A drone's petrol tank hangs from the structure above it. Design the flat deck that the tank is strapped up against. Datum: y aft from the rear face of the front bulkhead, x from the centre, in mm.
- Front bulkhead 6 thick; rear frame 8 thick, with its front face at y 329. Both have slots 30 wide at x ±55.
- Two keels, 8 thick, are bonded along the top at x ±110. They carry the deck. Each has two notches 27 wide in its lower edge, where the straps pass over the deck.
- The full tank weighs about 20 kg, so 590 N at 3 g. Two 25 wide straps pass round tank and deck at y 91 and 214.
- Foam pads of 200 x 60 lie between tank and deck at y 49 and 271.
- Four tank fittings, up to 26 across, stand up at y 157, x ±22 and ±66. They must stay within reach from above.
- Petrol may drip on it. Yearly need: 60.

The straps set the width. At 230 mm the deck's edges lie 1 mm outside the keels, so the straps pull almost directly under them and the sheet hardly bends. Sealed plywood of 3 mm is then enough. The bond to the keels sees only about 590 N / 4,400 mm² = 0.13 MPa.

The sheet is laser-cut, with two 30 mm tabs at each end. They reach through the bulkhead and the rear frame, and hold the deck square while the glue cures.

One window of 180 x 64 mm, with 16 mm corners, clears all four tank fittings. It lies between the two straps and between the foam pads, so it takes no material from where the tank or the straps bear.

The part in OpenSCAD (millimetres):

```openscad
// Power deck. The tank is strapped up against it. Here y = 0 lies 49 aft of the front bulkhead's rear face.

$fn = 96;

PLY = 3;
THICK_PLY = 6;
KEEL_T = 8;
MAIN_FRAME_Y = -52;
TANK_FRAME_Y = 284;
DECK_W = 230;
TAB = 30;
TAB_X = 55;
TANK_PORTS = [[-22, 108], [-66, 108], [22, 108], [66, 108]];  // filler, vent, pickup and level sender

DECK_ENDS = [MAIN_FRAME_Y + THICK_PLY / 2, TANK_FRAME_Y - KEEL_T / 2];

module rounded_rectangle(wide, high, radius) {
    offset(r = radius)
        square([wide - 2 * radius, high - 2 * radius], center = true);
}

module plate(thickness) {
    linear_extrude(height = thickness, center = true)
        children();
}

// Two tabs of the deck, into the frame at y.
module tabs(y, thickness) {
    for (side = [-1, 1])
        translate([side * TAB_X, y])
            square([TAB, thickness], center = true);
}

module outline() {
    difference() {
        union() {
            translate([-DECK_W / 2, DECK_ENDS[0]])
                square([DECK_W, DECK_ENDS[1] - DECK_ENDS[0]]);
            tabs(MAIN_FRAME_Y, THICK_PLY);
            tabs(TANK_FRAME_Y, KEEL_T);
        }
        translate([0, TANK_PORTS[0][1]])
            rounded_rectangle(180, 64, 16);
    }
}

plate(PLY) outline();
```
